Each jaw of a small blade welder is closed by a cam on an upright shaft. The cam rests on top of a steel support, and the shaft comes out underneath. What's missing is the part below, which stops the shaft from being lifted out and tidies up the place where the hand lever enters.

Datum: the shaft's lower end. The shaft is 7.95 mm in diameter and reaches 10 mm up to the support's flat underside. The support's bore is 8 mm, and its underside is 14 mm wide there. The lever is a 5 mm rod, threaded M5 at its end. It screws into a cross hole in the shaft 5 mm above the datum, and swings through 75° with up to 100 N at its knob, 42 mm from the axis. The shaft must turn freely.

Two jaws per machine make 800 a year. Sparks and sweaty hands are normal.

The lever has to go into the shaft anyway, so it can hold this part too. A plain ring with one cross hole is enough; it needs no screw, pin or circlip.

- **Bore 8 mm**, to slip over the 7.95 mm shaft.
- **Outside 14 mm**, the width of the support above. It leaves a 3 mm shoulder all round, which can't pass the support's 8 mm bore.
- **Length 9.8 mm** in a 10 mm space. The 0.2 mm left over lets the cam turn without pinching.
- **Cross hole 5.1 mm**, 5 mm from the lower end and through one wall only. The lever passes it with little play and screws into the shaft, so ring and shaft turn together.

All edges on the end faces have 0.5 mm chamfers, as fingers come close.

It is turned and bored from C45 bar, drilled in a jig, and chromed against sweat and sparks.

CAD program (CadQuery, mm):

```python
"""Clamp hub."""

import cadquery as cq

CLAMP_BORE = 8
CLAMP_HUB = (14, 9.8)


def radial_hole(d, z, reach):
    return cq.Workplane("YZ", origin=(0, 0, z)).circle(d / 2).extrude(-reach)


def bush(bore, outside, high, edge=0.5):
    return (
        cq.Workplane("XY")
        .circle(outside / 2)
        .circle(bore / 2)
        .extrude(high)
        .edges("%CIRCLE")
        .chamfer(edge)
    )


def make_clamp_hub():
    return bush(CLAMP_BORE, *CLAMP_HUB).cut(radial_hole(5.1, 5, 8))


result = make_clamp_hub()
```
